Job: carry a front caster on the end of a robot's rocking wheel arm. Datum: the caster's swivel axis, at its top face.
- Caster flange: 76 mm fore and aft x 54 mm across, with four M8 threads on 56 x 30 mm. The screws go in from above.
- Arm: an upright steel plate 15 mm thick, with its inner face 40 mm outboard of the axis. Its level lower edge runs from 46 mm behind the axis to 40 mm ahead; its height can be set to suit. The joint is welded.
- Load: 2.2 kN upwards from the floor, up to 25 mm off the axis in any direction as the caster swivels.
- Indoors, over floor joints.
- 600 a year, for both hands of arm.

The wheel load hangs inboard of the arm, so the plate works as a cantilever. At worst the lever to the arm's face is 40 + 25 = 65 mm, which makes 143 N m. An 80 mm width at 12 mm thickness has a modulus of 1,920 mm³ and sees 74 MPa. In S355 this leaves plenty for shocks at floor joints.

I laser-cut it as a plain rectangle, 80 x 92 mm, with 4 mm corners and four 9 mm holes. It reaches 30 mm inboard, just past the caster's flange. Outboard it reaches 62 mm, right across the arm's lower edge and 7 mm beyond. The arm then sits on top of the plate, so the direct load presses the joint together. The overhang still pulls at the weld on the outer edge, with about 143 / 0.015 = 9.5 kN. A plate that ended flush with the arm's outer face, at 55 mm, would have no room for that weld, as a fillet needs a ledge. The 7 mm beyond the arm are that ledge. A 5 mm fillet along the arm's outer face, with a 3.5 mm throat, sees about 9,500 / (80 x 3.5) = 34 MPa.

With no bends and no threads, the same piece turned over serves the other side.

The part in build123d (millimetres):

```python
"""Caster plate."""

from build123d import *

def corners_of(dx, dy, about=(0, 0)):
    return [(about[0] + i * dx / 2, about[1] + j * dy / 2) for i in (-1, 1) for j in (-1, 1)]


CLEAR = {3: 3.4, 4: 4.5, 5: 5.5, 6: 6.6, 8: 9, 10: 11}
CASTER_BOLTS, CASTER_PLATE, CASTER_PLATE_T = corners_of(56, 30), (80, (-30, 62)), 12  # with a ledge of 7 outside the arm, for its weld
CUT = Mode.SUBTRACT
ON_BASE = (Align.CENTER, Align.CENTER, Align.MIN)
CENTRE = [(0, 0)]


def span(width, middle=0):
    return (middle - width / 2, middle + width / 2)


def boss(d, z, at=CENTRE, on=Plane.XY, mode=Mode.ADD):
    """Cylinders over the span z, square to a plane."""
    with Locations(*[on.location * Pos(u, v, min(z)) for u, v in at]):
        Cylinder(d / 2, abs(z[1] - z[0]), align=ON_BASE, mode=mode)


def holes(d, z, at=CENTRE, on=Plane.XY):
    boss(d, z, at, on, CUT)


def outline(points, r=0, on=Plane.XY):
    """A polygon with rounded corners; a point's third value is its own radius."""
    flat = [p[:2] for p in points]
    clockwise = sum(a[0] * b[1] - a[1] * b[0] for a, b in zip(flat, flat[1:] + flat[:1])) < 0
    with BuildSketch(on) as sketch:
        Polygon(*(flat[::-1] if clockwise else flat), align=None)
        for p in points:
            if radius := (p[2] if len(p) > 2 else r):
                fillet(sketch.vertices().sort_by_distance((*p[:2], 0))[0], radius)
    return sketch.sketch


def prism(points, z, r=0, on=Plane.XY, taper=0, mode=Mode.ADD):
    """A rounded polygon, extruded from z[0] to z[1]."""
    face = outline(points, r, on.offset(z[0])).face()
    extrude(face if z[1] > z[0] else -face, abs(z[1] - z[0]), taper=taper, mode=mode)


def rectangle(x, y):
    return [(x[0], y[0]), (x[1], y[0]), (x[1], y[1]), (x[0], y[1])]


with BuildPart() as part:
    prism(rectangle(span(CASTER_PLATE[0]), CASTER_PLATE[1]), (0, CASTER_PLATE_T), 4)
    holes(CLEAR[8], (0, CASTER_PLATE_T), CASTER_BOLTS)

result = part.part
```
